In the equipment box of an electric drone, four copper bars at up to 100 V stand side by side and must be shielded from touch, from dropped tools and from each other. From the middle of the group on the floor, the bars are centred at x = ±15 and ±45, each 20 mm wide and 56 mm long in y, with lugs up to 22 mm wide and screw heads reaching z = 46; every bar has one 13 mm cable leaving towards +y at about z = 40, and four 6 mm leads leaving towards -y in stacked pairs, 9 mm to each side of its middle, with their centres between z = 31 and 41. Beyond one end of the group, from 70 mm off its middle, a fixed flange overhangs the floor at z = 80. The shield has to lift off with all cables connected, must not feed a fire, and is needed 24 times a year.

Flame-retardant ABS insulates and does not keep burning, and at 24 a year printing costs no mould.

The cover is a box, 124 × 104 × 52 mm, with one cell for each bar. Partitions 1.5 mm thick stand between neighbouring bars, so a loose washer cannot bridge two of them. A cell is 28.5 mm wide, leaving about 3 mm beside a 22 mm lug, and its roof clears the screw heads by more than 4 mm.

All cable openings are notches that run down to the foot: one of 14 mm per cell on the +y side, and two of 8 mm on the other. The cover therefore lifts straight off over connected cables.

The cover alone does not shield the bars from touch: under each 13 mm cable the notch stays open, 14 mm wide and 33 mm high, and a 12 mm finger reaches the live lug. The cover cannot close it, since any part of it under a cable would keep it from lifting off. The floor's designer is therefore asked for an angle of the same ABS at each cover, 2 mm thick, 116 mm long and 32 mm high, with a foot 15 mm wide. It is bonded to the floor 0.5 mm outside the +y wall, with its foot pointing away from the cover. It closes all four openings to within 1.5 mm of the cables, and the cover still lifts off. Until the angle is in place, the bars must not be made live.

A boss at each end has a 3.2 mm pilot hole for a tapping screw from under the floor, which keeps screws away from live copper. The bosses end 69.5 mm from the middle, so the cover passes the flange above with 0.5 mm to spare on the way up; bosses centred on their holes, 10 mm square, would reach 70.5 mm and catch it by 0.5 mm. Outside each pilot hole, 2.4 mm of wall is left.

Printed on its roof, every cell and notch opens upward and needs no support.

The model, in CadQuery:

```python
"""Bus cover."""

import cadquery as cq

BUS_PITCH = 30
BRANCH_X = 9
COVER_SIZE, COVER_WALL, FEED_NOTCH, BRANCH_NOTCH, COVER_BOSS = (124, 104, 52), 1.5, 14, 8, 10
COVER_SPAN = 139  # over both bosses, which pass the flange above with 0.5 to spare
TAPPING_L = 13
TAPPING_PILOT = 3.2
SIDES = (1, -1)
COVER_HOLES = [(s * (COVER_SIZE[0] + COVER_BOSS - 2 * COVER_WALL) / 2, 0) for s in SIDES]


def make_bus_cover():
    """One cell for each bar; the leads pass notches, so it lifts off once its screws are out.
    The feeders' notches let a finger in below the cables until an angle, still to be fitted to the floor, closes them."""
    width, length, height = COVER_SIZE
    bosses = cq.Workplane("XY").rect(COVER_SPAN, COVER_BOSS).extrude(height).edges("|Z").fillet(1)
    cover = cq.Workplane("XY").rect(width, length).extrude(height).edges("|Z").fillet(3).union(bosses)
    cells = (
        cq.Workplane("XY")
        .rarray(BUS_PITCH, 1, 4, 1)
        .rect(BUS_PITCH - COVER_WALL, length - 2 * COVER_WALL)
        .extrude(height - COVER_WALL)
    )
    cover = cover.cut(cells)
    for x, s, notch in ((0, 1, FEED_NOTCH), (BRANCH_X, -1, BRANCH_NOTCH), (-BRANCH_X, -1, BRANCH_NOTCH)):
        notches = (
            cq.Workplane("XY")
            .center(x, s * length / 2)
            .rarray(BUS_PITCH, 1, 4, 1)
            .rect(notch, 4 * COVER_WALL)
            .extrude(height - 2 * COVER_WALL)
        )
        cover = cover.cut(notches)
    holes = cq.Workplane("XY").pushPoints(COVER_HOLES).circle(TAPPING_PILOT / 2).extrude(TAPPING_L + 2)
    return cover.cut(holes)


result = make_bus_cover()
```
